Inside a robot's elbow a small motor turns the forearm by belt. Design its mount, with ±2 mm of belt adjustment.

Look along the forearm axis from the front. With y across and z up from the elbow axis, the forearm axis is at (0, 45) and the motor at (-39.9, 51.3). The motor has a 40 mm square flange, a 30 mm pilot and four M3 screws on 46 mm at 45°. It weighs 0.7 kg, sits behind the mount and sees about 40 N of belt pull above the preload.

Three bosses with M4 threads face backward at (-40, 81), (-8, 81) and (26, 71), 5 mm ahead of the motor's flange face. A 17 mm tube with the forearm's cables ends on the forearm axis, level with the mount. A bracket for these cables needs two M3 threads at (±6, 69.75), on the motor's side. Another motor is pushed in below, so keep above z = 30; the roof is at z = 98. 500 a year.

Bosses and flange face set the thickness at 5 mm. I laser the plate from 6061-T6, then mill the pilot bore and tap the holes.

The shape follows from what it has to avoid. The motor sits low on the left and the bosses lie along the top, with the cable tube between them. That gives an L: a leg round the motor, from z = 31.5 up, and an arm above z = 64 that reaches across to the third boss. The inner edges stay at least 18.5 mm from the forearm axis, so tube and cables are free even when the plate slides 2 mm toward them.

The three slots run along y. The belt's line is only 9° off that, so nearly all of the slide goes into tension. The bracket's threads fall in the arm of the L, which means the cables' support moves with the plate and needs no boss of its own.

CAD program (CadQuery, mm):

```python
"""J4 motor plate, drawn flat: x here is the brief's y, and y its z; z = 0 is the motor's flange face, and z points forward."""

import math
import cadquery as cq

ELBOW_OFFSET = 45
LEAD_IN = 0.5  # chamfer at a pilot's bore
CLEAR = {3: 3.4, 4: 4.5, 5: 5.5, 6: 6.6, 8: 9, 10: 11, 12: 13.5}


def polar(radius, degrees):
    return radius * math.cos(math.radians(degrees)), radius * math.sin(math.radians(degrees))


# the motor's flange
PILOT = 30
BOLT_PCD, BOLT_COUNT, BOLT_THREAD, BOLT_START = 46, 4, 3, 45


def belt_centres(pitch, motor_teeth, teeth, length):
    """Distance from a motor's pulley to a reducer's."""
    runs = length - pitch * (teeth + motor_teeth) / 2
    step = pitch * (teeth - motor_teeth) / math.pi / 2
    return round((runs + math.sqrt(runs ** 2 - 8 * step ** 2)) / 4, 1)


BELT_J4 = (3, 30, 36, 180)  # the step down makes up for the drag of the hollow shaft's seals
TENSION = 2  # a motor plate slides so far each way

BRACKET_SCREWS = (12, 19.5)
BRACKET_THREAD = 3
J4_BUNDLE = 10.5
BRACKET_SPOTS = [(s * BRACKET_SCREWS[0] / 2, BRACKET_SCREWS[1]) for s in (1, -1)]
J4_MOTOR_ANGLE, SMALL_PLATE = 171, 5
J4_PLATE_OUTLINE = [(-63, 31.5), (-18.5, 31.5), (-18.5, 64), (36, 64), (36, 79), (4, 87), (-48, 87), (-63, 72)]
J4_PLATE_SPOTS = [(-40, 81), (-8, 81), (26, 71)]
motor_y, motor_z = polar(belt_centres(*BELT_J4), J4_MOTOR_ANGLE)
J4_MOTOR_AT = (motor_y, ELBOW_OFFSET + motor_z, 0)

plate = cq.Workplane("XY").polyline(J4_PLATE_OUTLINE).close().extrude(SMALL_PLATE).edges("|Z").fillet(4)

# The pilot, with its lead-in on the motor's side
pilot = cq.Workplane("XY", origin=J4_MOTOR_AT).circle(PILOT / 2).extrude(SMALL_PLATE)
plate = plate.cut(pilot).faces("<Z").edges(cq.selectors.RadiusNthSelector(-1)).chamfer(LEAD_IN)

# The tensioning slots
slots = (
    cq.Workplane("XY")
    .pushPoints(J4_PLATE_SPOTS)
    .slot2D(2 * TENSION + CLEAR[4], CLEAR[4])
    .extrude(SMALL_PLATE)
)

# The threads for the motor and a harness bracket
motor_screws = (
    cq.Workplane("XY", origin=J4_MOTOR_AT)
    .polarArray(BOLT_PCD / 2, BOLT_START, 360, BOLT_COUNT)
    .circle(BOLT_THREAD / 2)
    .extrude(SMALL_PLATE)
)
bracket_screws = (
    cq.Workplane("XY", origin=(0, ELBOW_OFFSET + J4_BUNDLE / 2, 0))
    .pushPoints(BRACKET_SPOTS)
    .circle(BRACKET_THREAD / 2)
    .extrude(SMALL_PLATE)
)

result = plate.cut(slots).cut(motor_screws).cut(bracket_screws)
```
